This cover closes the back of a robot joint's motor and carries what sits behind it. Datum: the motor housing's rear face, plus forward.

- Housing: Ø80, bore 70.05. Two M2.5 screws at 30° and 210° and four ties from 75°, all on Ø75.
- Windings end at +3; inside Ø53.6 there is room up to +4.9, where the rotor turns.
- Ball bearing 20 x 32 x 7: rear face at -2.7, with a 0.3 shim behind it. Thrust 135 N.
- Behind, at -4.5: a brake and boards on three M2.5 studs on Ø48, and a heat plate on three M3 screws on Ø65, both from 0°.
- Motor leads leave at 315° in an oval sleeve, 12.5 wide and 4 deep, centred at radius 31.55.
- It must sit without play and conduct heat.
- 4,500 a year.

The rear bearing must line up with the motor's bore, so I turn pilot and bearing seat together, in 6061, which also takes heat from the posts. The pilot is 70.06 mm, 0.01 tight in the bore, and the screws draw it in; a loose one would let the rotor shift.

The plate is 4.5 mm thick outside the housing and 6.5 with the pilot, so the M2.5 and M3 threads run through the full 6.5. In the middle a boss of Ø37 stands 2 mm further forward, inside the windings. The bearing sits that much deeper, and the joint gets shorter. A lip 1.5 thick, bored 25.4, backs the shim and takes the thrust.

The pilot's front face is 1 mm clear of the windings. At 315° a notch 12.5 wide is cut in from the rim, so leads with their plugs on can be laid in from the side. Six 2.9 mm holes on Ø75 pass the screws and ties.

The part in CadQuery (millimetres):

```python
"""Large rear flange. z runs forward, and the motor housing's rear face is at z = -58.5.
A pilot_relief above 0 would notch the pilot down to its shoulder at the standoffs' threads; here it is 0, as they lie well inside the fit."""

import cadquery as cq

BOARD_CIRCLE = 48
HEAT_POST_CIRCLE = 65  # a large module's posts
CLOSE = 0.005
SHIELD_GRIP = 0.01  # the rear flange's pilot is tight, and its screws draw it in
LEAD_ANGLE = 315
LEAD_NOTCH = (4, 12.5)
CLEARANCE = {2.5: 2.9}

floor, case = 4, 80
ring, cup_length, clamp_web = (70, 7.5), 21.5, 2.5
nest = (2.5, 2)  # how much further the front and the rear ball bearing reach in under the windings
motor, winding = (70, 10, 51, 40), 5
ball, ball_split, shaft_seal = (20, 32, 7), 23.8, (20, 28, 4)
tie_screw, rear_screw = (2.5, 45, 75, 4), (2.5, 10, 75, 2)  # thread, length, circle, count
pilot_relief = 0

cup_face = floor - clamp_web
ring_face = cup_face - cup_length
ring_back = ring_face - ring[1]
seal_floor = ring_back - 1 - shaft_seal[2]
front_ball = seal_floor - 1 - ball[2]  # rear face of the front ball bearing
stack = front_ball - 2.5 + nest[0]
rear = stack - motor[1] - winding - 1  # front face of the rear flange
rear_boss = rear + nest[1]
tail = rear_boss - ball[2] - 1.5
lead_r = (motor[0] + motor[2]) / 4
notch_r = lead_r + 1.3  # the motor's leads pass just outside the brake

# Its lip stops the rear ball bearing through a shim, as the motor housing's shoulder stops the front one, so the cam's thrust meets a bearing either way.
seat = (ball[1] + CLOSE) / 2
lip = ball_split / 2 + 0.8
pilot = motor[0] / 2 + 0.025 + SHIELD_GRIP / 2

flange = (
    cq.Workplane("XY", origin=(0, 0, tail))
    .circle(case / 2)
    .extrude(rear - 2 - tail)
    .faces("<Z").edges().chamfer(0.4)
    .faces(">Z").edges().chamfer(0.3)
    .faces(">Z").workplane().circle(pilot).extrude(2)
    .faces(">Z").edges().chamfer(0.4)
    .faces(">Z").workplane().circle(seat + 2.5).extrude(rear_boss - rear)
    .faces(">Z").edges().chamfer(0.3)
    .faces(">Z").workplane().cboreHole(2 * lip, 2 * seat, ball[2])
    .faces(">Z").edges(cq.selectors.RadiusNthSelector(0)).chamfer(0.4)
    .faces("<Z").edges(cq.selectors.RadiusNthSelector(0)).chamfer(0.3)
)

# It carries the brake, the boards' standoffs and a large module's heat posts.
# Threads are plain at their major diameter.
flange = (
    flange.faces(">Z").workplane()
    .polarArray(rear_screw[2] / 2, 30, 360, rear_screw[3]).hole(CLEARANCE[rear_screw[0]])
    .faces(">Z").workplane()
    .polarArray(tie_screw[2] / 2, 75, 360, tie_screw[3]).hole(CLEARANCE[tie_screw[0]])
    .faces(">Z").workplane()
    .polarArray(BOARD_CIRCLE / 2, 0, 360, 3).hole(2.5)
    .faces(">Z").workplane()
    .polarArray(HEAT_POST_CIRCLE / 2, 0, 360, 3).hole(3)
)

# The notch for the motor's leads; it is open to the rim.
deep, wide = LEAD_NOTCH
lead_notch = (
    cq.Workplane("XY", origin=(0, 0, tail))
    .center(notch_r - deep / 2 + case / 4, 0)
    .rect(case / 2, wide)
    .extrude(rear - tail)
    .edges("|Z").fillet(deep / 2)
    .rotate((0, 0, 0), (0, 0, 1), LEAD_ANGLE)
)
flange = flange.cut(lead_notch)

if pilot_relief:
    flange = flange.cut(
        cq.Workplane("XY", origin=(0, 0, rear))
        .polarArray((BOARD_CIRCLE + pilot_relief) / 2, 0, 360, 3)
        .slot2D(2 * pilot_relief, pilot_relief)
        .extrude(-2)
    )

result = flange
```
